This hatch closes the forward battery space of a survey boat and carries two sensors. We need its shell, 300 a year, for use in sun and spray.

Datum: x to port, y aft, z up from the ground line. The deck's face is at z = 214. A coaming 12 mm high surrounds the opening, out to about x = ±133 and from y = -480 to -190, narrower toward the bow. A battery's plug reaches z = 241.

- Hinge pins: y = -169, z = 221, x = ±70. Each leaf has two M4 screws 26 mm apart, 15 mm from the pin.
- Hold-down knobs, M6 with 22 mm washers: x = ±84, y = -405.
- Antenna, 88 mm flange: y = -380, face at z = 271, four M4 on a 76 mm circle, 16 mm lead hole.
- Rangefinder: looks ahead over the bow from y = -482, z = 276, through a 35 mm hole.

Two sensors need seats at different heights and angles. Forming the shell in one piece gives both without brackets or extra joints to seal. It is ASA, vacuum formed, with a 2.2 mm wall.

The rim follows the coaming outside it, to x = ±148 and from y = -495 to -175, and stops 2 mm above the deck. The main top is at z = 257, about 14 mm clear of the battery's plug inside.

From it rises a round land, 90 mm across, with the antenna's seat at z = 271. Ahead of that a hood carries the rangefinder. Its face leans back by 3 degrees, so it looks nearly level and still draws off the tool. Two lands 28 mm across give the knobs' washers a flat seat.

The sides lean in by 10 degrees. The shell's shoulder and top, the lands' crowns and the hood's face are rounded for the hot sheet. Behind the rangefinder the hood's roof turns down toward the antenna by about 54 degrees. The sheet would thin over a sharp ridge there, so the ridge has an outside radius of 5 mm. The antenna's land runs out onto the main top in a radius of 3 mm. The feet of the hood and of the knobs' lands are still drawn sharp. Before the tool is cut, they need an outside radius of 3 mm too.

The model, in CadQuery:

```python
"""Fore hatch."""

import math
import cadquery as cq

WALL = 2.2
DECK_Z = 214
HATCH_DRAFT = 10
HATCH_GAP = 2
FORE_PLAN = [(60, -495, 14), (116, -425, 20), (148, -290, 280), (148, -175, 18)]
FORE_SHOULDER_Z, FORE_TOP_Z, FORE_CHAMFER = 246, 257, 26
FORE_KNOB = (84, -405, 259)
KNOB_LAND_D = 28
GNSS_FORE = (-380, 271)
NOSE_FACE_Y, NOSE_Z, NOSE_R, NOSE_LEAN = -482, 276, 25, 3
SIDES = (1, -1)
CLEAR = {3: 3.4, 4: 4.5, 5: 5.5, 6: 6.6}  # clearance holes
STUD_HOLE = 8
LEAD_HOLE = 16
HINGE_SCREW_LINE = 15  # from the pin
FORE_HINGE_X = 70
LEAF_T = 7
LEAF_PITCH = 26
GNSS_D = 88
GNSS_PCD = 76
NOSE_LENGTH = 34
RIDGE_R, FOOT_R = 5, 3  # outside radii: behind the hood's roof, and round the foot of the antenna's land
RANGER_HOLE = 35
BEDDING = 0.2  # a line of sealant


def sin(degrees):
    return math.sin(math.radians(degrees))


def cos(degrees):
    return math.cos(math.radians(degrees))


def tan(degrees):
    return math.tan(math.radians(degrees))


def both(half):
    """A whole plan, anticlockwise, from its port half."""
    return [*half, *[(-x, y, r) for x, y, r in reversed(half) if x]]


def outline(plan, inset=0.0, wall=0.0, least=10.0):
    """Lines and tangent arcs round a convex plan whose sides are set in by inset, and by wall more."""
    count = len(plan)
    points = [cq.Vector(x, y, 0) for x, y, _ in plan]
    ways = [(points[(k + 1) % count] - points[k]).normalized() for k in range(count)]
    arcs = []
    for k, (point, (_, _, radius)) in enumerate(zip(points, plan)):
        before, after = ways[k - 1], ways[k]
        sine = before.cross(after).z
        corner = point + (after - before) * ((inset + wall) / sine)
        radius = max(radius - inset, min(radius, least)) - wall
        half = math.atan2(sine, before.dot(after)) / 2
        crown = corner + (after - before).normalized() * (radius * (1 / math.cos(half) - 1))
        reach = radius * math.tan(half)
        arcs.append((corner - before * reach, crown, corner + after * reach))
    edges = []
    for k, arc in enumerate(arcs):
        edges.append(cq.Edge.makeThreePointArc(*arc))
        edges.append(cq.Edge.makeLine(arc[2], arcs[(k + 1) % count][0]))
    return cq.Wire.assembleEdges(edges)


def is_level(edge, z):
    return all(abs(edge.positionAt(t).z - z) < 0.01 for t in (0, 0.5, 1))


def mound(plan, levels, wall=0.0):
    """A drafted form on a plan, through levels (inset, z, edge radius) from its foot up to its crown.
    With wall it is the room under a skin that thick."""
    slopes = [(b[0] - a[0]) / (b[1] - a[1]) for a, b in zip(levels, levels[1:])]
    wires, heights = [], []
    for k, (inset, z, _) in enumerate(levels):
        slope = slopes[max(k - 1, 0)]
        if k == 0:
            rise = -1 if wall > 0 else 0
        elif k == len(slopes):
            rise = -wall
        else:
            rise = wall * (math.hypot(1, slopes[k]) - math.hypot(1, slope)) / (slope - slopes[k])
        more = wall * math.hypot(1, slope) + rise * slope
        heights.append(z + rise)
        wires.append(outline(plan, inset, more).moved(cq.Location((0, 0, heights[-1]))))
    form = cq.Workplane(obj=cq.Solid.makeLoft(wires, True)).clean()
    for z, (_, _, radius) in zip(heights, levels):
        if radius:
            form = form.edges().filter(lambda e: is_level(e, z)).fillet(radius - wall)
    return form


def cone(at, diameter, height, draft, wall, radius, rise=0):
    """A round land with its crown at a point, and its foot height below.
    With rise, it stands that high on a level top, and runs out onto it in a round."""
    crown = diameter / 2 - wall * (1 - sin(draft)) / cos(draft)
    foot = crown + (height - wall) * tan(draft)
    corner = (crown + rise * tan(draft), -rise - wall)
    points = [(0, -height), (foot, -height), *([(foot, corner[1]), corner] if rise else []), (crown, -wall), (0, -wall)]
    section = cq.Sketch().polygon([*points, points[0]])
    if rise:
        section = section.vertices(cq.selectors.NearestToPointSelector((*corner, 0))).fillet(FOOT_R + wall).reset()
    section = section.vertices(cq.selectors.NearestToPointSelector((crown, -wall, 0))).fillet(radius - wall).reset()
    return cq.Workplane("XZ").placeSketch(section).revolve(360, (0, 0, 0), (0, 1, 0)).translate(at)


def arch(x, y, top, half, radius, depth, draft, lean=0.0):
    """An upright section across the boat: a round-shouldered roof at top, and drafted sides that reach depth below it."""
    side = half - radius * (1 - tan(45 - draft / 2))
    foot = side + depth * tan(draft)
    section = cq.Wire.makePolygon(
        [cq.Vector(-foot, -depth, 0), cq.Vector(foot, -depth, 0), cq.Vector(side, 0, 0), cq.Vector(-side, 0, 0)], close=True)
    section = section.fillet2D(radius, [v for v in section.Vertices() if v.Y > -1])
    return section.moved(cq.Location(cq.Plane((x, y, top), (1, 0, 0), (0, -cos(lean), sin(lean)))))


def nose_face():
    return cq.Plane((0, NOSE_FACE_Y, NOSE_Z), (1, 0, 0), (0, -cos(NOSE_LEAN), sin(NOSE_LEAN)))


def leaf_seats():
    """Where the hinges' moving leaves lie, midway between their screws, with Z out of the shell."""
    y = FORE_PLAN[-1][1] - (LEAF_T - HATCH_GAP) * tan(HATCH_DRAFT) + (LEAF_T + BEDDING) / cos(HATCH_DRAFT)
    turn = cq.Location((0, 0, 0), (1, 0, 0), 90 + HATCH_DRAFT) * cq.Location((0, 0, 0), (0, 1, 0), 180)
    seat = turn * cq.Location((0, HINGE_SCREW_LINE, -LEAF_T - BEDDING))
    return [cq.Plane(cq.Location((side * FORE_HINGE_X, y, DECK_Z + LEAF_T)) * seat) for side in SIDES]


def ring_of(radius, count, start=0.0):
    return [(radius * cos(start + 360 * k / count), radius * sin(start + 360 * k / count)) for k in range(count)]


def fore_hatch_holes():
    gnss = cq.Plane.XY(origin=(0, *GNSS_FORE))
    x, y, z = FORE_KNOB
    return [*((seat, [(side * LEAF_PITCH / 2, 0) for side in SIDES], CLEAR[4]) for seat in leaf_seats()),
            (cq.Plane.XY(origin=(0, 0, z)), [(side * x, y) for side in SIDES], STUD_HOLE),
            (nose_face(), [(0, 0)], RANGER_HOLE),
            (gnss, [(0, 0)], LEAD_HOLE),
            (gnss, ring_of(GNSS_PCD / 2, 4, 45), CLEAR[4])]


def pierce(plane, points, diameter):
    """Cutters for holes through a shell."""
    return cq.Workplane(plane).workplane(offset=-WALL - 1).pushPoints(points).circle(diameter / 2).extrude(WALL + 2)


def hatch_levels(floor, shoulder, top, chamfer):
    lean = (shoulder - floor - HATCH_GAP) * tan(HATCH_DRAFT)
    return [(0, floor + HATCH_GAP, 0), (lean, shoulder, 5), (lean + chamfer, top, 6)]


def nose_hood(wall):
    """The rangefinder's hood."""
    face, crown = nose_face(), NOSE_R - wall
    turn, bend = math.degrees(math.atan2(30, 22)), RIDGE_R - wall
    start = NOSE_LENGTH - wall / 2 - bend * tan(turn / 2)
    ridge = [(bend * (1 - cos(turn * k / 6)), start + bend * sin(turn * k / 6)) for k in range(7)]  # the roof's turn, within 0.02 of a true round
    sections = []
    for drop, back in ((0, wall), *ridge, (30, NOSE_LENGTH + 22 - wall / 2)):
        x, y, z = face.toWorldCoords((0, crown - drop, -back)).toTuple()
        sections.append(arch(x, y, z, NOSE_R + 0.5 - wall, NOSE_R - 1 - wall, z - FORE_SHOULDER_Z + 4 + wall, 6, NOSE_LEAN))
    hood = cq.Workplane(obj=cq.Solid.makeLoft(sections, True)).clean()
    return hood.faces("<Y").edges("not <Z").fillet(3 - wall)


def fore_hatch_form(wall):
    form = mound(both(FORE_PLAN), hatch_levels(DECK_Z, FORE_SHOULDER_Z, FORE_TOP_Z, FORE_CHAMFER), wall)
    form = form.union(cone((0, *GNSS_FORE), GNSS_D + 2, 22, 38, wall, 4, GNSS_FORE[1] - FORE_TOP_Z))
    form = form.union(nose_hood(wall))
    x, y, z = FORE_KNOB
    for side in SIDES:
        form = form.union(cone((side * x, y, z), KNOB_LAND_D, 15, 15, wall, 4))
    return form


def make_fore_hatch():
    hatch = fore_hatch_form(0).cut(fore_hatch_form(WALL))
    for plane, points, diameter in fore_hatch_holes():
        hatch = hatch.cut(pierce(plane, points, diameter))
    return hatch


result = make_fore_hatch()
```
